Carrier plate for a tugger's swivelling drive, 300 a year. Datum: swivel axis, x across, y rearward, mm.

- Ledges above, 25 wide: M8 at x = ±187.5, y = −90, 8, 106. Walls: x = ±200.
- 54 mm sleeve through the axis, flange below: M6 on a 70 mm circle, at 45°.
- Posts above, M10, at (±62, 23), (±50, −68), pulling up 600 N together while driving.
- Lift housing above: M8 from below at (±41, 80). Its crank's axis is 27 above the plate; a screw head sweeps radius 33 at y = 52 to 61, the 28 mm rim y = 51 to 67, a roller radius 27 at y = 35 to 46.
- M4 above: drivers (±135, −98.5 and 8.5), sensor (−41, 22 and 60).
- M4 below: cable clip (−72, −42).
- M5 above: switches (±86 and ±99, 56.5).
- 32 mm cable hole: (−82, −10).

Everything here bolts to one level, so a flat plate serves: 8 mm S235, laser cut, drilled, tapped and zinc plated. It measures 396 × 236 mm and leaves 2 mm to each wall. Eight millimetres holds the M4, M5 and M6 threads without nuts.

The posts pull up with 600 N, about 56 mm from the middle, against ledges at 187.5 mm. That is 300 × 131 = 39 Nm. On the centreline, the sleeve's hole and the crank's slot leave 141 mm of width, so the stress is 39,300 / 1,504 = 26 MPa.

The crank's screw head dips 6 mm into the plate. The slot is therefore open right through, 46 mm wide there and 28 mm wide under the roller. It runs into the sleeve's hole. The housing's M8 screws are countersunk from below, and two 50 × 80 mm windows lie outboard.

The part in CadQuery (millimetres):

```python
"""Drive bridge."""

from math import cos, radians, sin
import cadquery as cq

SIDES = (-1, 1)


def pair(x, y):
    return [(-x, y), (x, y)]


def polar(radius, angle):
    return radius * cos(radians(angle)), radius * sin(radians(angle))


def circle_of(diameter, count, start=45):
    return [polar(diameter / 2, start + k * 360 / count) for k in range(count)]


CLEAR = {3: 3.4, 4: 4.5, 5: 5.5, 6: 6.6, 8: 9, 10: 11}
SUNK_HEAD = 2.24  # ISO 10642, times the thread's diameter
HALF = 200  # to the inner face of a side plate
PLATE = 8
LEDGE_W = 25
LEDGE_X = HALF - LEDGE_W / 2
GROMMET_HOLE = 32
SWITCH_GAP, SWITCH_REACH, SWITCH_FEET = 1, 22, (30, 43)  # set by its two nuts; from its face to the bracket
BRIDGE_FRONT = -110
BRIDGE_REAR = 126
BRIDGE_BOLT_YS = (-90, 8, 106)
SWIVEL_HOLE, DRIVERS = (-82, -10), pair(135, -45)
LIFT_FACE = 92
HOUSING_T = 24
HOUSING_FOOT = 41
HOUSING_SCREWS = pair(HOUSING_FOOT, LIFT_FACE - HOUSING_T / 2)
WEB_D = 56
TARGET_Y, TARGET_H = 56.5, 5  # a screw head on the crank's rim passes one switch at each dead centre
LIFT_SWITCH_X = WEB_D / 2 + TARGET_H + SWITCH_GAP + SWITCH_REACH
LUG_W = 20
GEAR_MODULE = 1
GEAR_TEETH = 98
PINION_TEETH = 18
ANGLE_BEARING = 135
ANGLE_AT = polar(GEAR_MODULE * (GEAR_TEETH + PINION_TEETH) / 2, ANGLE_BEARING)
ANGLE_EAR = 19
ANGLE_SCREWS = [(ANGLE_AT[0], ANGLE_AT[1] + s * ANGLE_EAR) for s in SIDES]
SLEEVE_D = 54
SLEEVE_SCREWS = circle_of(70, 4)
BUFFER_D = 26
POSTS = pair(62, (LUG_W + BUFFER_D) / 2) + pair(50, -68)
P_CLIP_FOOT = 18
TRAY_CLIP = (-31, -138)
LOOP_HEADING = 140
CLIP_TO_HOLE = 28
BRIDGE_CLIP = [at - back for at, back in zip(SWIVEL_HOLE, polar(CLIP_TO_HOLE, LOOP_HEADING))]
CLIP_FEET = [(TRAY_CLIP[0], TRAY_CLIP[1] + P_CLIP_FOOT), tuple(at + aside for at, aside in zip(BRIDGE_CLIP, polar(P_CLIP_FOOT, LOOP_HEADING + 90)))]
MODULE_SIZES = {"PLC": (130, 90, 75), "Safety relay": (68, 45, 80), "Contactor": (58, 45, 57), "Converter": (70, 55, 30),
                "Terminal block": (70, 34, 28), "Motor driver": (96, 62, 28), "Charging relay": (48, 32, 36)}


def module_feet(kind, x, y, angle):
    reach = polar(MODULE_SIZES[kind][0] / 2 + 5.5, angle)
    return [(x + s * reach[0], y + s * reach[1]) for s in SIDES]


DRIVER_SCREWS = [p for x, y in DRIVERS for p in module_feet("Motor driver", x, y, 90)]


def mirrored(*corners):
    """An outline that is symmetric about x = 0, from its right half."""
    return [*corners, *[(-x, y) for x, y in corners[::-1]]]


LIFT_SWITCH_SCREWS = [spot for behind in SWITCH_FEET for spot in pair(LIFT_SWITCH_X + behind, TARGET_Y)]
BRIDGE_BOLTS = [(s * LEDGE_X, y) for s in SIDES for y in BRIDGE_BOLT_YS]

# the lift crank dips in here
crank_slot = (
    cq.Workplane("XY")
    .polyline(mirrored((14, 0), (14, TARGET_Y - 9), (23, TARGET_Y - 9), (23, LIFT_FACE - HOUSING_T)))
    .close()
    .extrude(PLATE)
    .edges("|Z")
    .fillet(2)
)

windows = (
    cq.Workplane("XY")
    .pushPoints(pair(140, 68))
    .rect(50, 80)
    .extrude(PLATE)
    .edges("|Z")
    .fillet(12)
)

bridge = (
    cq.Workplane("XY", origin=(0, BRIDGE_FRONT, 0))
    .box(2 * (HALF - 2), BRIDGE_REAR - BRIDGE_FRONT, PLATE, centered=(True, False, False))
    .edges("|Z")
    .fillet(4)
    .cut(crank_slot)
    .cut(windows)
)

bridge = (
    bridge.faces(">Z")
    .workplane(origin=(0, 0, 0))
    .pushPoints([(0, 0)])
    .hole(SLEEVE_D + 0.4)
    .pushPoints([SWIVEL_HOLE])
    .hole(GROMMET_HOLE)
    .pushPoints(BRIDGE_BOLTS)
    .hole(CLEAR[8])
    .pushPoints(POSTS)
    .hole(CLEAR[10])
    .pushPoints(SLEEVE_SCREWS)
    .hole(6)
    .pushPoints(LIFT_SWITCH_SCREWS)
    .hole(5)
    .pushPoints(DRIVER_SCREWS + ANGLE_SCREWS + CLIP_FEET[1:])
    .hole(4)
)

# seen from below, y runs the other way
bridge = (
    bridge.faces("<Z")
    .workplane(origin=(0, 0, 0))
    .pushPoints([(x, -y) for x, y in HOUSING_SCREWS])
    .cskHole(CLEAR[8], SUNK_HEAD * 8, 90)
)

result = bridge
```
